Design the swivel pin that stands on the fork of a robot's rear caster; 60 a year. The datum is the top of the fork's crown, a plate 8 mm thick. Two 6004 bearings (bore 20 mm, inner ring 27 mm outside) sit above it, with a spacer between their inner rings: the lower one's underside is at 4 mm and the upper one's top at 74 mm. The inner rings are to be clamped. The lower bearing is already in its housing when the pin goes in; the upper one is then pressed in by its outer ring. A cap leaves room up to 100 mm. The wheel trails by 65 mm and carries 540 N at worst; a slab joint can add as much horizontally at its axle, 150 mm below the datum.

Bending at the lower bearing's centre, 10 mm above the crown, sets the strength. The two loads add up to 540 × (65 + 160) = 122 N·m, which gives 155 MPa in a 20 mm section. S235 bar carries that, and it welds readily to the crown.

The pin is turned. A 16 mm spigot passes through the crown and stands 4 mm out below for its weld. Above the crown, a 4 mm collar of 26 mm diameter supports the lower inner ring and stays inside its 27 mm.

The journal is 19.98 mm, so it slides through the lower bearing, and the upper one slides over it. It ends at 73 mm, 1 mm below the top of the upper ring. A thick washer therefore bears on the ring and not on the pin, and the M12 nut clamps rings and spacer against the collar. The thread starts behind a 9.5 mm relief and ends at 97 mm, under the cap.

CAD program (FreeCAD, mm):

```python
"""Caster stem. Origin on the fork's top."""

import FreeCAD as App
import Part
from FreeCAD import Vector

SLEEVE_Z = 284
SLEEVE_L = 94
SLEEVE_HEAD = 24
SWIVEL_BEARING = (20, 42, 12, 27)
FORK_TOP = 280
CROWN_T = 8
STEM_COLLAR, STEM_SPIGOT, STEM_THREAD, STEM_THREAD_L = 26, 16, 12, 24
TIGHT = 0.02
STEM_SLIDE = SWIVEL_BEARING[0] - TIGHT
UPPER_BEARING_Z = SLEEVE_Z + SLEEVE_L - SLEEVE_HEAD - SWIVEL_BEARING[2]
LEAD_IN = 0.5
STEM_JOURNAL = SLEEVE_Z - FORK_TOP
STEM_SHOULDER = UPPER_BEARING_Z + SWIVEL_BEARING[2] - 1 - FORK_TOP
STEM_TAIL, STEM_NECK = CROWN_T + 4, (9.5, 3)
STEM_TOP = STEM_SHOULDER + STEM_THREAD_L


def cylinder(diameter, z0, z1):
    return Part.makeCylinder(diameter / 2, z1 - z0, Vector(0, 0, z0))


def edges_at(shape, z):
    return [e for e in shape.Edges if abs(e.CenterOfMass.z - z) < 1e-3]


spigot = cylinder(STEM_SPIGOT, -STEM_TAIL, 0)
collar = cylinder(STEM_COLLAR, 0, STEM_JOURNAL)
slide = cylinder(STEM_SLIDE, STEM_JOURNAL, STEM_SHOULDER)
slide = slide.makeChamfer(LEAD_IN, edges_at(slide, STEM_SHOULDER))
neck = cylinder(STEM_NECK[0], STEM_SHOULDER, STEM_SHOULDER + STEM_NECK[1])
thread = cylinder(STEM_THREAD, STEM_SHOULDER + STEM_NECK[1], STEM_TOP)

stem = spigot.multiFuse([collar, slide, neck, thread]).removeSplitter()
ends = edges_at(stem, -STEM_TAIL) + edges_at(stem, STEM_TOP)
stem = stem.makeChamfer(1.2, ends)

result = stem
Part.show(result)
```
